This part of a skateboard truck carries the axle, 7.94 x 193 mm, and swings to steer. From the axle's middle, with z up along the kingpin (top leaning 14 degrees toward the board's middle) and x outward, the kingpin's ring centres on x -18, z 14.5, between a 25 mm bushing above and a 22 mm one below, 4 mm apart. The 9.53 mm kingpin tilts 24 degrees there; below, a 21 mm washer and a nut swing too. A ball-ended 9.5 mm pivot centres on x 22.0, z 30.3, 36 degrees from z. The wheels' washers bear on end faces 127 mm apart, and the wheels' 21.7 mm bores overlap the last 5 mm. The road is 26 mm below the axle; the part must clear it by 8 mm, yet meet kerbs before the kingpin, 12.8 mm up. Each wheel lands with 1.5 kN, 76 mm out; 100,000 a year.

Ring, pivot and beam point three ways, so I cast them as one piece in A356 aluminium, in a gravity die, round the axle. That saves boring a 127 mm hole and fixing the axle in it.

The ring has a round seat on each side, with 0.2 mm of play, to centre it on both bushings. Its hole is 14 mm: a pin tilted 24 degrees through 4 mm of web needs 9.53 / cos 24 + 4 x tan 24 = 12.2 mm. Below, a pocket widens sideways, where washer and nut swing.

The beam's underside is 9.7 mm above the road, 3.1 mm lower than the kingpin, so it takes the kerb while the board is level. The ends shrink to about 16 mm and enter the wheels' bores.

The pivot carries about 2 kN in a landing, some 500 N of it sideways. Its neck, 9 mm below the ball's centre, sees about 81 MPa. As-cast metal just bears that; T6 treatment adds the reserve.

The model, in FreeCAD:

```python
"""Hanger."""

import FreeCAD as App
import Part
from FreeCAD import Vector
from math import acos, atan2, cos, degrees, hypot, radians, sin, tan

AXLE_D = 7.94
AXLE_L = 193
BARREL_D = 25
CONE_D = 22
HANGER_W, RING_X, RING_Z, RING_R = 127, -18, 14.5, 16
RIM_R, RIM_H, RIM_EDGE_R, RIM_BLEND_R = 15, 2, 1.5, 2  # rounded rim about the barrel bushing's foot
RING_WEB, RING_HOLE, SEAT_DEPTH, SEAT_PLAY, SEAT_R = 4, 14, 2.5, 0.2, 0.8  # a round seat centres the ring on each bushing; the depth is the cone's
POCKET_W, POCKET_DEPTH, FLOOR_SWING, MOUTH_SWING = 23, 26, 8, 27.5
PIVOT_ANGLE, PIVOT_D = 36, 9.5
PIVOT_REACH, PIVOT_DEPTH = 30, 7.5  # axle to the socket's mouth, and on to the centre of the ball end
ARM = [(8.5, 0), (8.3, 11), (6.3, 20), (PIVOT_D / 2, 28.5)]  # radius and height of the pivot arm
WING = (-30, 14, 4.5), (-0.8, 0.5, 7.3), 22
BEAM = (0, -6.5, 10), (0, -0.7, 7.5), 70  # the grinding face, which stands 3 beyond the kingpin and its nut
WEB = (10, 13, 3.2), (0.8, 0.5, 7.3), 28
WING_DIP = 14  # degrees by which the top is hollowed behind the wing's rim
DRAFT = 2


def bell(y, half):
    """1 in the middle of the hanger, 0 at its ends."""
    here, end = [1 / (1 + abs(v / half) ** 2.5) for v in (y, HANGER_W / 2)]
    return (here - end) / (1 - end)


def circle_point(y, circle, angle, ahead=0):
    """The point of a circle at an angle, or one ahead of it on the tangent."""
    x, z, r = circle
    t = radians(angle)
    return Vector(x + r * cos(t) - ahead * sin(t), y, z + r * sin(t) + ahead * cos(t))


def hanger_section(y):
    circles = [[e + (m - e) * bell(y, half) for m, e in zip(middle, end)] for middle, end, half in (WING, BEAM, WEB)]
    dip = 4 * WING_DIP * bell(y, WING[2]) * (1 - bell(y, WING[2]))
    pairs = zip(circles, circles[1:] + circles[:1])
    a, b, c = [degrees(atan2(q[1] - p[1], q[0] - p[0]) - acos((p[2] - q[2]) / hypot(q[0] - p[0], q[1] - p[1]))) for p, q in pairs]
    # start, middle and end of each arc
    wing, beam, web = [
        [circle_point(y, circle, start + part * ((end - start) % 360)) for part in (0, 0.5, 1)]
        for circle, start, end in zip(circles, (c - dip, a, b), (a, b, c + dip))
    ]
    third = (wing[0] - web[2]).Length / 3
    top = Part.BezierCurve()
    top.setPoles([
        web[2],
        circle_point(y, circles[2], c + dip, third),
        circle_point(y, circles[0], c - dip, -third),
        wing[0],
    ])
    curves = [
        Part.Arc(*wing),
        Part.LineSegment(wing[2], beam[0]),
        Part.Arc(*beam),
        Part.LineSegment(beam[2], web[0]),
        Part.Arc(*web),
        top,
    ]
    return Part.Wire([curve.toShape() for curve in curves])


def edges_at(shape, z):
    """The level edges of a shape at a height."""
    return [e for e in shape.Edges if all(abs(v.Z - z) < 1e-6 for v in e.Vertexes)]


def edges_inside(shape, box):
    """The edges of a shape that lie wholly inside a box."""
    return [e for e in shape.Edges if box.isInside(e.BoundBox)]


def bushing_seat(d):
    """The room for a bushing's foot, with its floor at z = 0."""
    r = d / 2 + SEAT_PLAY
    seat = Part.makeCone(r, r + 2 * SEAT_DEPTH * tan(radians(DRAFT)), 2 * SEAT_DEPTH)
    return seat.makeFillet(SEAT_R, edges_at(seat, 0))


def slot(length, width, z):
    """The outline of a slot along y, centred below the ring."""
    r = width / 2
    s = length / 2 - r
    p1, p2 = Vector(RING_X - r, -s, z), Vector(RING_X - r, s, z)
    p3, p4 = Vector(RING_X + r, s, z), Vector(RING_X + r, -s, z)
    curves = [
        Part.LineSegment(p1, p2),
        Part.Arc(p2, Vector(RING_X, s + r, z), p3),
        Part.LineSegment(p3, p4),
        Part.Arc(p4, Vector(RING_X, -s - r, z), p1),
    ]
    return Part.Wire([curve.toShape() for curve in curves])


def nut_pocket():
    """Below the cone bushing's seat the hanger widens sideways, where washer and nut swing"""
    mouth_w = POCKET_W + 2 * POCKET_DEPTH * tan(radians(DRAFT))
    floor_z = RING_Z - RING_WEB / 2 - SEAT_DEPTH
    floor = slot(POCKET_W + FLOOR_SWING, POCKET_W, floor_z)
    mouth = slot(mouth_w + MOUTH_SWING, mouth_w, floor_z - POCKET_DEPTH)
    pocket = Part.makeLoft([floor, mouth], True)
    return pocket.makeFillet(SEAT_R, edges_at(pocket, floor_z))


ball = PIVOT_REACH + PIVOT_DEPTH
sections = [hanger_section(k * HANGER_W / 24) for k in range(-12, 13)]
hanger = Part.makeLoft(sections, True, False, False, 8)

# Pivot arm with its ball end
points = [Vector(r, 0, h) for r, h in ARM]
neck = Part.BSplineCurve()
neck.interpolate(Points=points, InitialTangent=Vector(0, 0, 1), FinalTangent=Vector(0, 0, 1))
ball_side = Vector(PIVOT_D / 2, 0, ball)
ball_mid = Vector(PIVOT_D / 2 * sin(radians(45)), 0, ball + PIVOT_D / 2 * cos(radians(45)))
ball_top = Vector(0, 0, ball + PIVOT_D / 2)
profile = Part.Wire([
    neck.toShape(),
    Part.LineSegment(points[-1], ball_side).toShape(),
    Part.Arc(ball_side, ball_mid, ball_top).toShape(),
    Part.LineSegment(ball_top, Vector(0, 0, 0)).toShape(),
    Part.LineSegment(Vector(0, 0, 0), points[0]).toShape(),
])
arm = Part.Face(profile).revolve(Vector(0, 0, 0), Vector(0, 0, 1), 360)
arm.rotate(Vector(0, 0, 0), Vector(0, 1, 0), PIVOT_ANGLE)
arm_foot = App.BoundBox(-15, -12, -10, 25, 12, 19)
hanger = hanger.fuse(arm)
hanger = hanger.makeFillet(3, edges_inside(hanger, arm_foot))

# Rim about the barrel bushing, blended into the wing
rim_l = RING_WEB + RIM_H
rim_z = RING_Z - RING_WEB / 2
rim = Part.makeCone(RIM_R + rim_l * tan(radians(DRAFT)), RIM_R, rim_l, Vector(RING_X, 0, rim_z))
rim = rim.makeFillet(RIM_EDGE_R, edges_at(rim, rim_z + rim_l))
rim_foot = App.BoundBox(-36, -16, 10, -2, 16, 20)
hanger = hanger.fuse(rim)
blend = [e for e in edges_inside(hanger, rim_foot) if isinstance(e.Curve, Part.BSplineCurve)]
hanger = hanger.makeFillet(RIM_BLEND_R, blend)

# flat where the gate is ground off
gate = Part.makeBox(RING_R, HANGER_W, HANGER_W, Vector(RING_X - 2 * RING_R, -HANGER_W / 2, -HANGER_W / 2))
hanger = hanger.cut(gate)

# Seats of both bushings, the kingpin's oversize hole and the room of the axle
barrel_seat = bushing_seat(BARREL_D)
barrel_seat.translate(Vector(RING_X, 0, RING_Z + RING_WEB / 2))
cone_seat = bushing_seat(CONE_D)
cone_seat.rotate(Vector(0, 0, 0), Vector(1, 0, 0), 180)
cone_seat.translate(Vector(RING_X, 0, RING_Z - RING_WEB / 2))
kingpin_hole = Part.makeCone(
    RING_HOLE / 2 + 0.2, RING_HOLE / 2 - 0.2, 2 * RING_WEB, Vector(RING_X, 0, RING_Z - RING_WEB)
)
axle = Part.makeCylinder(AXLE_D / 2, AXLE_L, Vector(0, -AXLE_L / 2, 0), Vector(0, 1, 0))
hanger = hanger.cut(barrel_seat).cut(cone_seat).cut(kingpin_hole).cut(nut_pocket()).cut(axle)

result = hanger
Part.show(result)
```
